An air reservoir is a wedge between a fixed beech board, 6 mm thick, and a board hinged beside it, with 2 mm between their faces at the hinge. A spring of up to 2 N closes it. When it is empty, the moving board must come to rest at 5 degrees to the fixed one, before it crushes the leather folds and the film valves between them. A free spot lies on the fixed board, 30 mm from the hinge, where a seat up to 4 mm deep can be made to suit. The stop is out of reach once the leather is on, so it must never come loose or need setting. One per automaton, 150 a year.

A fixed peg does this with nothing to set. Beech dowel matches the board, so the glued joint moves with it, and 2 N is nothing for a 3 mm section.

The length follows from the wedge. The moving board first meets the edge of the peg that is nearer to the hinge, at 30 - 1.5 = 28.5. The gap there is 2 + 28.5 x tan 5° = 4.49. With 3 mm in the seat, which leaves about 2 mm of the board beyond the drill's point, the peg is 7.49 less 0.02 of clearance, or 7.47 long.

It is sawn square from stock dowel. A slanted end would spread the contact, but it would have to be turned the right way in the glue, and the load doesn't call for it.

CAD program (CadQuery, mm):

```python
"""Reservoir stop. A peg inside the reservoir, on which the empty one rests."""

import math
import cadquery as cq


def sin(angle):
    return math.sin(math.radians(angle))


def cos(angle):
    return math.cos(math.radians(angle))


TOUCH = 0.02  # between a follower and what it rides on
GAP = 2
WEDGE = 5
RESERVOIR_STOP, RESERVOIR_STOP_D, RESERVOIR_STOP_DEPTH = (30, -7.5), 3, 3
RESERVOIR_STOP_L = RESERVOIR_STOP_DEPTH + GAP + (RESERVOIR_STOP[0] - RESERVOIR_STOP_D / 2) * sin(WEDGE) / cos(WEDGE) - TOUCH
d = RESERVOIR_STOP_D
length = RESERVOIR_STOP_L

result = cq.Workplane("XY").circle(d / 2).extrude(length)
```
